- A trim that frames the lower half of a clear lid, on its outside.
- Datum: axis of the lid's curve; z outward, y down the slope, x across, mm.
- The lid's skin has a radius of 198.7 at x 0. It is crowned across with a radius of 1600, so at x ±120 it is down to 194.2. Its lower half reaches x ±120, from y −23 to 61.5. The window inside x ±109 and above y 43 stays clear.
- Slots in the lid at x ±65 and ±95, 11.6 wide, y 43.1 to 45.6. On the uphill side of each, a rib with its face at y 43 ends at z 182 and can be hooked from below.
- Slots 12.6 × 2.1 at x ±80, y 44.4. Holes of 3.2 at (±114.5, 0).
- A latch pad 40 wide moves at y 43 to 57.
- Fitted once, without tools. Knocks, sun, chlorinated water.
- Quantity: 24,000 a year.

ASA keeps its colour in the sun and is tough enough for a small snap. The trim is a U, 2.5 mm thick, which lies on the lid's curve. Its arms are 11 mm wide and its lower bar about 18 mm, with a gap of 40.6 mm for the latch.

Four clips, 1.4 mm thick, about 10 mm wide at the trim and 8.4 mm at the barb, reach through the lid and hook under its ribs. Each bends by about 0.8 mm over 9 mm as it goes in: 1.5 × 1.4 × 0.8 / 9.3² is 2% strain, once.

Two tabs are longer than the trim's pegs and guide it in. They also keep the barbs from sliding off the ribs. Two 3 mm pegs locate the arms.

The clips' flanks lean by 4°, so tapered blades of the tool can form the barbs without slides.

The part in FreeCAD (millimetres):

```python
"""Lid surround."""

import math
import FreeCAD as App
import Part
from FreeCAD import Vector

WALL = 2.5
THIN = 2
FINE = 0.6
SHUT_OFF = 4  # degrees: edges along which the halves of a mould shut on each other
PLAY = 0.3
FAR = 500  # reach of a cut that goes right through
HOOD_R = 199
CROWN_R = 1600
SHOULDER_X = 123.3
SHOULDER_R = 36
LID_X = 109
LID_SUNK = 0.3
FRAME_X, FRAME_TOP, FRAME_IN, FRAME_END = 120, -23, 43, 61.5
CLIP_XS, CLIP_W, CLIP_T, CLIP_H, CLIP_BARB = (-95, -65, 65, 95), 11, 1.4, 182, 0.9
TAB_X, TAB_W, TAB_S, TAB_H = 80, 12, FRAME_IN + 1.4, CLIP_H - 4  # these go in first, and keep the barbs from sliding off
DOWEL_D, DOWELS = 3, [(i * (LID_X + FRAME_X) / 2, 0) for i in (1, -1)]  # they locate the surround on the lid
LATCH_W = 40
LATCH_END = 57


def slope(degrees):
    return math.tan(math.radians(degrees))


def peg(d, z0, z1, draft=FINE):
    """A post, or the pin that cores a hole: d across at z0, narrowing toward z1."""
    length = abs(z1 - z0)
    return Part.makeCone(d / 2, d / 2 - length * slope(draft), length, Vector(0, 0, z0), Vector(0, 0, z1 - z0))


def pad(length, width, z0, z1, draft=FINE):
    """A rib, pad or pocket: length by width at z0, narrowing toward z1."""
    wires = []
    for z, inset in ((z0, 0), (z1, abs(z1 - z0) * slope(draft))):
        x, y = length / 2 - inset, width / 2 - inset
        wires.append(Part.makePolygon([Vector(-x, -y, z), Vector(x, -y, z), Vector(x, y, z), Vector(-x, y, z), Vector(-x, -y, z)]))
    return Part.makeLoft(wires, True, True)


def dome(depth=0):
    """All that lies deeper than depth under a crowned surface about the x axis, HOOD_R from it at x = 0. The lid's skin lies LID_SUNK under that surface."""
    lean = math.asin(SHOULDER_X / (CROWN_R - SHOULDER_R))
    centre, r = Vector(SHOULDER_X, HOOD_R - CROWN_R + (CROWN_R - SHOULDER_R) * math.cos(lean), 0), SHOULDER_R - depth
    start, middle, end = [centre + Vector(math.sin(a), math.cos(a), 0) * r for a in (lean, math.pi / 4, math.pi / 2)]
    flip = lambda p: Vector(-p.x, p.y, 0)
    low, low_flip = Vector(end.x, 10, 0), Vector(-end.x, 10, 0)
    profile = Part.Wire([
        Part.Arc(flip(start), Vector(0, HOOD_R - depth, 0), start).toShape(),
        Part.Arc(start, middle, end).toShape(),
        Part.LineSegment(end, low).toShape(),
        Part.LineSegment(low, low_flip).toShape(),
        Part.LineSegment(low_flip, flip(end)).toShape(),
        Part.Arc(flip(end), flip(middle), flip(start)).toShape(),
    ])
    return Part.Face(profile).revolve(Vector(0, 0, 0), Vector(1, 0, 0), 180)


def clip_taper(x):
    """The room between the flanks of the surround's clip at x."""
    return pad(CLIP_W, 8, HOOD_R + 1, CLIP_H - 3, draft=SHUT_OFF).translated(Vector(x, FRAME_IN, 0))


root, catch = FRAME_IN + 0.2, CLIP_H - 0.15

frame = Part.makeBox(2 * FRAME_X, FRAME_END - FRAME_TOP, 60, Vector(-FRAME_X, FRAME_TOP, 150))
frame = frame.makeFillet(2, [e for e in frame.Edges if e.BoundBox.ZLength > 1])
frame = frame.cut(Part.makeBox(2 * LID_X, FAR, 60, Vector(-LID_X, root - FAR, 150)))
latch_w, latch_l = LATCH_W + 2 * PLAY, 2 * (LATCH_END + PLAY - root)
frame = frame.cut(Part.makeBox(latch_w, latch_l, 60, Vector(-latch_w / 2, root - latch_l / 2, 150)))
frame = frame.cut(dome(LID_SUNK - 0.05))

parts = []
for x, y in DOWELS:
    parts.append(peg(DOWEL_D, HOOD_R - 3, HOOD_R - 6.2).translated(Vector(x, y, 0)))
for x in (TAB_X, -TAB_X):
    parts.append(pad(TAB_W, THIN, HOOD_R, TAB_H).translated(Vector(x, TAB_S, 0)))
for x in CLIP_XS:
    points = [(root + 0.05, HOOD_R), (FRAME_IN, catch), (root - CLIP_BARB, catch), (root - CLIP_BARB, catch - 0.6), (root + 0.4, CLIP_H - 2.6),
              (root + CLIP_T - 0.2, CLIP_H - 2.6), (root + CLIP_T + 0.1, HOOD_R)]
    outline = Part.makePolygon([Vector(x - CLIP_W, y, z) for y, z in points + points[:1]])
    clip = Part.Face(outline).extrude(Vector(2 * CLIP_W, 0, 0))
    parts.append(clip.common(clip_taper(x)))

frame = frame.multiFuse(parts).removeSplitter()
frame = frame.common(dome(LID_SUNK - WALL - 0.05))

result = frame.removeSplitter()
Part.show(result)
```
